- One sheet of a servo motor's stator core, which is 180 mm long in all.
- Outside: bonded into a housing seat of 160 mm H7.
- Inside: a ten-pole magnet rotor, 91.6 mm across, turns at up to 2000 rpm, which is 167 Hz. Its field in the gap is about 0.95 T.
- Twelve coils, each round its own tooth, of 19 turns with seven 0.85 mm wires in hand. They are wound beforehand and fed in from the bore a few wires at a time.
- An end insulator sits on each tooth, located by a 2.9 mm peg on the tooth's middle line, 76 mm from the axis.
- The core gives 48 N m continuously and 120 N m at peak.
- 5,000 cores a year.

At 167 Hz, 0.5 mm electrical steel keeps eddy losses acceptable. A 0.35 mm sheet would lose less, but takes 514 strokes a core where this takes 360. At these numbers a progressive die is the only sensible process.

The bore is 93 mm, which leaves 0.7 mm to the rotor. Each tooth shoe is about 20.9 mm wide, so it gathers 0.95 × 20.9 / 14.5 = 1.4 T in a tooth 14.5 mm wide, below saturation. Half of that flux returns through a yoke about 8 mm thick, at 1.2 T.

The teeth have parallel sides, so the slots widen outward. Each has about 357 mm² for the 266 wires of two coil sides and their insulation. The slot opening is 3.5 mm, enough to feed a few wires past edge guards.

The outside is 159.9 mm, which leaves a film of adhesive in the seat. Twelve 3 mm holes take the pegs, and also guide the strip and line up the stack.

The part in CadQuery (millimetres):

```python
"""Stator lamination. A tooth lies along x. The holes guide the strip, set the stack and take the insulators' pegs."""

import math
import cadquery as cq

STATOR_SEAT = 160
SHEET = 0.5
STATOR_D = STATOR_SEAT - 0.1
SLOTS, STATOR_BORE, TOOTH_W, SLOT_OPENING, SLOT_R = 12, 93, 14.5, 3.5, 1
SLOT_ANGLE = 360 / SLOTS
SHOE_BACK, SLOT_FLOOR = 50.6, 71  # along a slot
PEG_AT = 76
PEG_HOLE = 3


def tan(degrees):
    return math.tan(math.radians(degrees))


def slot_width(along, inset=0):
    """From the middle of a slot, which lies along x, to a face that stands inset from the tooth."""
    return along * tan(SLOT_ANGLE / 2) - (TOOTH_W / 2 + inset) / math.cos(math.radians(SLOT_ANGLE / 2))


def slot_corners(inset=0):
    """Down one tooth from the back of its shoe, across the slot's floor and up the other tooth."""
    mouth, floor = SHOE_BACK + inset, SLOT_FLOOR - inset
    return [(x, side * slot_width(x, inset)) for x, side in ((mouth, -1), (floor, -1), (floor, 1), (mouth, 1))]


def slot_cutter():
    opening = cq.Workplane("XY").center(STATOR_BORE / 2 + 2, 0).rect(8, SLOT_OPENING).extrude(SHEET)
    return (
        cq.Workplane("XY")
        .polyline(slot_corners())
        .close()
        .extrude(SHEET)
        .edges("|Z")
        .fillet(SLOT_R)
        .union(opening)
    )


sheet = (
    cq.Workplane("XY")
    .circle(STATOR_D / 2)
    .circle(STATOR_BORE / 2)
    .polarArray(PEG_AT, 0, 360, SLOTS)
    .circle(PEG_HOLE / 2)
    .extrude(SHEET)
)

slot = slot_cutter()
for i in range(SLOTS):
    sheet = sheet.cut(slot.rotate((0, 0, 0), (0, 0, 1), (i + 0.5) * SLOT_ANGLE))

result = sheet
```
